- Closes the top of a 25 mm air filter on a solvent bottle cap and is its air intake, up to 400 mL/min.
- Heights from the underside of the filter's disc.
- Base, in PP: outer diameter 29.6, with a landing face at 2.2. Inside that a wall, Ø27.6 outside and Ø25.4 inside, rises to 3.3.
- Membrane: Ø25, top face at 2.2, open over Ø22. Nothing may touch it, and no debris from joining may reach it.
- The joint is permanent and airtight.
- Some users connect a gas line with a male Luer lock (6% taper, thread crests Ø7, two starts, lead 5) to the intake, at room pressure.
- The shelf above limits the height to 22 mm.
- 20,000 a year; thrown away after six months.

A throwaway part that must weld to PP is best moulded in PP.

The skirt slips over the base's wall with a Ø27.7 lead-in, then narrows to Ø27.3. That 0.3 mm overlap melts under ultrasonics until the skirt lands at 2.2. Flash is caught in two ways: a 0.3 mm space stays open above the wall, and a Ø25.2 ring inside the wall reaches down to 2.4 as a dam. The ring still clears the membrane by 0.2.

Over the open area the ceiling is at 3.1, so air entering at the centre can spread through a 0.9 mm gap before it passes the membrane.

The intake is a female Luer: mouth Ø4.3, 8 deep, with a Ø3 throat. Its Ø6.7 hub passes the Ø7 thread crests and carries two lugs. The hub rises 7.8 above the disc, to a height of 12.4. The lugs undercut the mould's opening direction, so two slides form the hub below them.

The model, in build123d:

```python
"""Filter cover."""

from math import asin, pi, radians, tan
from build123d import *

UP, DOWN = ((Align.CENTER, Align.CENTER, end) for end in (Align.MIN, Align.MAX))
LUER_TAPER = 0.06
LUER_MOUTH = 4.3
LUER_DEPTH = 8
LOCK_CREST = 7
LOCK_LEAD = 5
LUG_D, LUG_W, LUG_T = 7.78, 3, 1.2  # Luer lock lugs; thickest, at the thread's crest
LUG_MID = LUG_T - LOCK_LEAD * asin(LUG_W / LOCK_CREST) / (2 * pi)
FLANK = tan(radians(30))
SHEAR, WELD_PLAY = 0.3, 0.1  # ultrasonic shear joints, on the diameter: what melts; play of the lead-in
HUB_D = 6.4
THROAT_D = 3
FILTER_D, FILTER_T, FILTER_SEAM, FILTER_EDGE = 29.6, 4.6, 2.2, 0.4
INTAKE_D = 6.7
INTAKE_L = 7.8
MEMBRANE_T = 0.2
MEMBRANE_Z = 2
POCKET_D = 25.4
OPEN_D = 22
PLATE_T = 1.5
WALL_D, WALL_Z, LEAD_H, TRAP_H = 27.6, 3.3, 0.3, 0.3  # the cover shears down this wall until its skirt lands; flash trap


def turned(*corners, mode=Mode.ADD):
    """Revolves an outline of (diameter, z) or (diameter, z, corner radius) about Z."""
    with BuildSketch(Plane.XZ) as outline:
        Polygon(*[(c[0] / 2, c[1]) for c in corners], align=None)
        for d, z, radius in (c for c in corners if len(c) == 3):
            fillet(outline.vertices().sort_by_distance((d / 2, z, 0))[0], radius)
    revolve(outline.sketch, Axis.Z, mode=mode)


def female_luer_lock(mouth, end):
    """Two lugs on Y that lie on the thread's flank, the socket, and the throat below it."""
    flank = [(d / 2, FLANK * (d - LOCK_CREST) / 2 - LUG_MID - LOCK_LEAD / 4) for d in (HUB_D - 1, LUG_D)]
    with BuildPart() as lug:
        with BuildSketch(Plane.XZ):
            Polygon(*flank, *[(r, z + 2) for r, z in flank[::-1]], align=None)
        sweep(path=Edge.make_helix(LOCK_LEAD, LOCK_LEAD / 2, LUG_D / 2), is_frenet=True)
        Box(LUG_W, 2 * LUG_D, LOCK_LEAD, align=DOWN, mode=Mode.INTERSECT)
    with Locations((0, 0, mouth)), PolarLocations(0, 2):
        add(lug.part)
    bottom = mouth - LUER_DEPTH
    turned((0, mouth), (LUER_MOUTH, mouth), (LUER_MOUTH - LUER_TAPER * LUER_DEPTH, bottom),
           (THROAT_D, bottom - 0.4), (THROAT_D, end), (0, end), mode=Mode.SUBTRACT)


ceiling, mouth, trap = FILTER_T - PLATE_T, FILTER_T + INTAKE_L, WALL_Z + TRAP_H
lead, weld, dam, dam_z = WALL_D + WELD_PLAY, WALL_D - SHEAR, POCKET_D - 0.2, MEMBRANE_Z + 2 * MEMBRANE_T
with BuildPart() as cover:
    turned((0, ceiling), (OPEN_D + 0.6, ceiling, 0.4), (OPEN_D + 1, dam_z), (dam, dam_z), (dam, trap), (weld, trap),
           (weld, FILTER_SEAM + LEAD_H + 0.1), (lead, FILTER_SEAM + LEAD_H), (lead, FILTER_SEAM), (FILTER_D, FILTER_SEAM),
           (FILTER_D - 0.1, FILTER_T, FILTER_EDGE), (INTAKE_D, FILTER_T + 0.3, 0.5), (INTAKE_D, mouth), (0, mouth))
    female_luer_lock(mouth, ceiling)

result = cover.part
```
